The rear body of a survey drone joins fuselage, V-tail, fin and pusher. Datum: its rear face and the thrust line.

- Front: a tail neck, 298 mm ahead, leaning 4.8°, about 152 × 125 mm outside, with a 14 mm long spigot 1.75 mm inside that line.
- Rear: 96 × 90 mm; the motor cowl's 84 mm spigot, 14 long, takes three radial M3 screws 7 mm ahead.
- Tail panels rise 34.5° from a line 10 mm below the thrust line. Their roots, chord 261, stand 92 mm out. Each slides on a 10 mm tube that is fixed here (150 ahead), enters with a 12 × 6 × 18 mm tongue with an M4 thread (204 ahead), and plugs into a 14 × 8 mm socket that is fixed here (174 ahead).
- Fin: upright 10 mm tube, 76 ahead.
- Loads: thrust 118 N; 40 N per panel, 200 mm outside its root; 100 N up the fin.
- Motor leads pass inside.
- 120 a year.

Five connections at five angles meet in one hollow, double-curved body. Printing it in tough resin makes them all in one piece, true to each other, with no jig.

The walls are 1.6 mm. Each panel's tube is bonded 74 mm deep in a 14 mm sleeve that runs to the middle of the body. With 40 N acting 200 mm outside the root, the pressure in the sleeve peaks near 40 × (6 × 200 + 4 × 74) / (10 × 74²) = 1.1 MPa, far below what the resin bears. A post 8 mm wide ties the sleeves to the floor.

The tongue's slot has 0.25 mm of play a side and a flared mouth, so it finds its way. One screw from above locks it, and the panel comes off for transport.

The fin's tube sits in a sleeve of its own. At the rear an 84.3 mm recess takes the cowl, with 1.85 mm of wall under each screw head.

The part in build123d (millimetres):

```python
"""Tail cone. x runs to the left, y aft and z up; the rear face lies at y = 1688, the thrust line at x = 0, z = 328."""

import math
from bisect import bisect
from collections import namedtuple
from functools import cache
from itertools import accumulate
from build123d import *

SIDES = (1, -1)  # left, right
BOND = 0.15  # glue line
PRINT_WALL = 1.6
CLEAR = {2.2: 2.5, 3: 3.4, 4: 4.5, 5: 5.5}  # clearance holes, to ISO 273 for the metric screws
NOSE_Z = 204
HULL_RISE = 4.8
HULL_FULL = 2.3
HULL_ROWS = [(0, 0, 0, 0), (15, 45, 36, 29), (50, 83, 68, 51), (120, 121, 103, 74), (250, 154, 135, 96), (400, 170, 145, 113),
             (550, 174, 140, 130), (750, 169, 122, 146), (950, 147, 99, 137), (1150, 113, 80, 106), (1262, 95, 69, 86)]
TAIL_JOINT = HULL_ROWS[-1][0]
Panel = namedtuple("Panel", "chord taper upper lower root tip control sections travel servo_side skin end_play")
EDGE = 1.2
WEDGE = 6.2
TAIL_FOIL = ((0.008, 0.013), (0.03, 0.023), (0.1, 0.038), (0.2, 0.047), (0.3, 0.05), (0.4, 0.05), (0.55, 0.044), (0.72, 0.28 * math.tan(math.radians(WEDGE))))
TAIL_Y, TAIL_Z, DIHEDRAL = 1688, 318, 34.5
TAIL = Panel(284, 0.245, TAIL_FOIL, TAIL_FOIL, 92, 490, 122, 1, 25, -1, 1, 1)
Tube = namedtuple("Tube", "d bore y z")
TAIL_SPAR = Tube(12, 10, -150, 0)
TAIL_JOINER = (18, 210, 6)
TAIL_WIRE_WAY = (-174, 0)
TAIL_LOCK = (-204, 0)
LOCK_IN = 12
TONGUE, TONGUE_PLAY = (12, 6, 18), 0.25  # wide, thick, standing out of its rib; play a side in its slot
PANEL_PLUG = (14, 8, 6)
STRUT = (10, 8)
FIN_STRUT_Y = 1612
FIN_STRUT = (70, 345)
THRUST_Z, COWL_END = 328, 1795
NECK_END, SPIGOT = 1395, 14  # neck and cone are printed apart to fit the printer
CONE_ROWS = [(1350, 81, 379, 247, 317, 3.6, 2.3), (1450, 69, 378, 264, 322, 2.2, 2.25), (1560, 58, 377, 277, 326, 0.8, 2.2), (TAIL_Y, 48, 374, 284, THRUST_Z, 0, 2.1), (COWL_END, 40, THRUST_Z + 40, THRUST_Z - 40, THRUST_Z, 0, 2)]
COWL_SPIGOT = 84
HULL = Pos(0, 0, NOSE_Z) * Rot(HULL_RISE, 0, 0)
TAIL_AT = {s: Pos(0, TAIL_Y, TAIL_Z) * Rot(0, -s * DIHEDRAL, 0) for s in SIDES}


def at(place, *point):
    return (place * Pos(*point)).position


def rod(d, a, b):
    a, b = Vector(a), Vector(b)
    return Solid.make_cylinder(d / 2, (b - a).length, Plane(a, z_dir=b - a))


def block(x=(-900, 900), y=(-900, 2000), z=(-900, 900)):
    (x0, x1), (y0, y1), (z0, z1) = sorted(x), sorted(y), sorted(z)
    return Solid.make_box(x1 - x0, y1 - y0, z1 - z0, Plane((x0, y0, z0)))


def about(middle, size):
    return middle - size / 2, middle + size / 2


def handed(shape, side):
    return shape if side > 0 else shape.mirror(Plane.YZ)


def faired(knots, rows, t):
    """The row at t, on curves that pass through the given rows and never overshoot them."""
    rates = [[(v - u) / (q - p) for u, v in zip(a, b)] for a, b, p, q in zip(rows, rows[1:], knots, knots[1:])]
    slopes = [rates[0], *([2 * p * q / (p + q) if p * q > 0 else 0 for p, q in zip(a, b)] for a, b in zip(rates, rates[1:])), rates[-1]]
    k = min(max(bisect(knots, t) - 1, 0), len(knots) - 2)
    h = knots[k + 1] - knots[k]
    t = (t - knots[k]) / h
    return [(1 + 2 * t) * (1 - t) ** 2 * a + t * (1 - t) ** 2 * h * p + t * t * (3 - 2 * t) * b + t * t * (t - 1) * h * q for a, b, p, q in zip(rows[k], rows[k + 1], slopes[k], slopes[k + 1])]


def arch(y, half, high, full, foot=0.0, draft=0):
    """Half a section across y, from one side over the crown to the other; full is 2 for an ellipse and more for a squarer one."""
    turns = [k * math.pi / 200 for k in range(201)]
    rise, lean = [abs(math.sin(t)) ** (2 / full) if 0 < k < 200 else 0 for k, t in enumerate(turns)], abs(high) * math.tan(math.radians(draft))
    fine = [Vector((half - lean * r) * math.copysign(abs(math.cos(t)) ** (2 / full), math.cos(t)), y, foot + (high - foot) * r) for t, r in zip(turns, rise)]
    run = [0, *accumulate((b - a).length for a, b in zip(fine, fine[1:]))]
    spots = [(bisect(run, s := run[-1] * k / 12) - 1, s) for k in range(1, 12)]
    points = [fine[0], *(fine[i] + (fine[i + 1] - fine[i]) * ((s - run[i]) / (run[i + 1] - run[i])) for i, s in spots), fine[-1]]
    return Edge.make_spline(points, [Vector(-lean, 0, way * high).normalized() * (run[-1] / 12) for way in SIDES], parameters=list(range(13)), scale=False)


def ring(y, half, top, bottom, full, full_below=None):
    return Wire([arch(y, half, top, full), arch(y, half, -bottom, full_below or full)])


def hull_row(s, inset=0.0):
    """Half width, height and depth at a station, so far inside the skin."""
    row = lambda s: faired([math.sqrt(r[0]) for r in HULL_ROWS], [r[1:] for r in HULL_ROWS], math.sqrt(s))
    return [v - inset * math.hypot(1, (b - a) / 0.2) for v, a, b in zip(row(s), row(s - 0.1), row(s + 0.1))]


def cone_ring(y, inset):
    half, top, bottom = hull_row(TAIL_JOINT)
    _, y0, mid = at(HULL, 0, TAIL_JOINT, 0)
    rows = [(y0, half, mid + top, mid - bottom, mid, HULL_RISE, HULL_FULL), *CONE_ROWS]
    half, top, bottom, mid, lean, full = faired([r[0] for r in rows], [r[1:] for r in rows], y0 + y * (COWL_END - y0))
    return ring(0, half - inset, top - mid - inset, mid - bottom - inset, full).moved(Pos(0, y0 + y * (COWL_END - y0), mid) * Rot(lean, 0, 0))


@cache
def cone(inset=0.0):
    return Solid.make_loft([cone_ring(k / 9, inset) for k in range(10)])


def chord_at(panel, x):
    return panel.chord - panel.taper * abs(x)


def foil(panel, x, face, inset=0.0, end=0.0, foot=0.0, chord=None):
    """The upper or lower line of a section at x, from the nose to `end` short of the trailing edge: a curve and a straight."""
    shares, c = ((0, 0), *(panel.upper if face > 0 else panel.lower)), chord or chord_at(panel, x)
    run = [0, *accumulate(math.dist(a, b) for a, b in zip(shares, shares[1:]))]
    slope = shares[-1][1] / (1 - shares[-1][0])
    ways = [Vector(0, 0, face * c), Vector(0, 1, -face * slope).normalized() * c]
    points = [Vector(x, c * (u - 1), face * (c * v + EDGE * min(1, math.sqrt(u / 0.08)))) for u, v in shares]
    outer = Edge.make_spline(points, ways, parameters=run, scale=False)
    inward = [Vector(face, 0, 0).cross(outer.tangent_at(p)) * -inset for p in points]
    points = [p + n for p, n in zip(points, inward)]
    points[0] = Vector(x, points[0].Y, face * foot)
    last = Vector(x, -end, face * (EDGE + end * slope - inset * math.hypot(1, slope)))
    return [Edge.make_spline(points, ways, parameters=run, scale=False), Edge.make_line(points[-1], last)]


def foil_wire(panel, x, inset=0.0, chord=None):
    end = 11 * inset
    upper, lower = (foil(panel, x, face, inset, end, chord=chord) for face in SIDES)
    return Wire([*upper, Edge.make_line(upper[1] @ 1, lower[1] @ 1), *lower[::-1]])


def foil_solid(panel, x0, x1, inset=0.0):
    return Solid.make_loft([foil_wire(panel, x, inset) for x in (x0, x1)], ruled=True)


def foil_height(panel, x, y, face):
    line = Wire(foil(panel, x, face))
    return min((line @ (k / 400) for k in range(401)), key=lambda p: abs(p.Y - y)).Z


def sunk(place, d, z0, z1):
    return rod(d, at(place, 0, 0, z0), at(place, 0, 0, z1))


def lock_seat(panel, y):
    """Height at which a lock screw's head bears in a panel's root stub."""
    return round(foil_height(panel, panel.root - LOCK_IN, y, 1) - 2)


def tongue_slot(mouth):
    """The slot for a lock tongue, with a flared mouth; it runs from there along -x."""
    wide, thick = (size + 2 * TONGUE_PLAY for size in TONGUE[:2])
    steps = ((1, 1), (0, 1), (-2, 0), (-TONGUE[2] - 1, 0))
    return Solid.make_loft([Wire.make_rect(wide + 2 * flare, thick + 2 * flare, Plane.YZ.offset(x)) for x, flare in steps], ruled=True).moved(mouth)


def root_stub(panel, x0, locks, tubes, wall=PRINT_WALL):
    """A panel's root on the fuselage side: its outside, its hollow, and what is cut for tubes, lock tongues and screws."""
    face, screw = panel.root, panel.root - LOCK_IN
    with BuildPart() as hollow:
        add(foil_solid(panel, x0 - 1, face - 2 * wall, wall))
        for y, z in locks:
            add(block((x0 - 2, face), about(y, TONGUE[0] + 5), (z - TONGUE[1] / 2 - 2.5, 60)), mode=Mode.SUBTRACT)
        for tube, d in tubes:
            add(rod(d + 4, (x0 - 2, tube.y, tube.z), (face, tube.y, tube.z)), mode=Mode.SUBTRACT)
    cuts = [rod(d + BOND, (x0 - 2, tube.y, tube.z), (face + 1, tube.y, tube.z)) for tube, d in tubes]
    for y, z in locks:
        cuts += [tongue_slot(Pos(face, y, z)), rod(CLEAR[4], (screw, y, z - 9), (screw, y, 60)), rod(8.4, (screw, y, lock_seat(panel, y)), (screw, y, 60))]
    return foil_solid(panel, x0, face), hollow.part, cuts


def slab(s0, s1):
    return block(y=(s0, s1)).moved(HULL)


def cowl_seats():
    return [Pos(0, TAIL_Y - SPIGOT / 2, THRUST_Z) * Rot(0, angle, 0) * Pos(0, 0, COWL_SPIGOT / 2) for angle in (0, 120, 240)]


COWL_SEAT = 2  # from the cowl's spigot out to the head of a cowl screw: the play and the wall

outside, stub_hollow, stub_cuts = root_stub(TAIL, 30, [TAIL_LOCK], [(TAIL_SPAR, STRUT[0])])
stub_cuts[0] = rod(STRUT[0] + BOND, (TAIL_JOINER[0], TAIL_SPAR.y, 0), (TAIL.root + 1, TAIL_SPAR.y, 0))
stub_cuts.insert(1, block((50, TAIL.root + 1), *[about(middle, size + 2 * BOND) for middle, size in zip(TAIL_WIRE_WAY, PANEL_PLUG)]))
both = lambda shape: [handed(shape, side).moved(TAIL_AT[side]) for side in SIDES]
sleeves = both(rod(STRUT[0] + 4, (0, TAIL_SPAR.y, 0), (TAIL.root - 1, TAIL_SPAR.y, 0)))
with BuildPart() as hollow:
    add(cone(PRINT_WALL) & block(y=(0, TAIL_Y - SPIGOT - 2)))
    add(rod(COWL_SPIGOT + 2 * BOND, (0, TAIL_Y - SPIGOT - 3, THRUST_Z), (0, TAIL_Y + 1, THRUST_Z)))
    add(both(stub_hollow & block(y=(-400, -SPIGOT - 12))))
    add([*sleeves, block(about(0, 8), about(TAIL_Y + TAIL_SPAR.y, 16), (200, TAIL_Z + 9)), rod(STRUT[0] + 5, (0, FIN_STRUT_Y, 200), (0, FIN_STRUT_Y, 400))], mode=Mode.SUBTRACT)
with BuildPart() as part:
    add(cone() & slab(NECK_END, 2000) & block(y=(0, TAIL_Y)))
    add(both(outside))
    add(hollow.part, mode=Mode.SUBTRACT)
    for cut in stub_cuts:
        add(both(cut), mode=Mode.SUBTRACT)
    add(rod(STRUT[0] + BOND, (0, FIN_STRUT_Y, 200), (0, FIN_STRUT_Y, FIN_STRUT[1])), mode=Mode.SUBTRACT)
    for place in cowl_seats():
        add([sunk(place, CLEAR[3], -1, 12), sunk(place, 6.4, COWL_SEAT, 12)], mode=Mode.SUBTRACT)

result = part.part
```
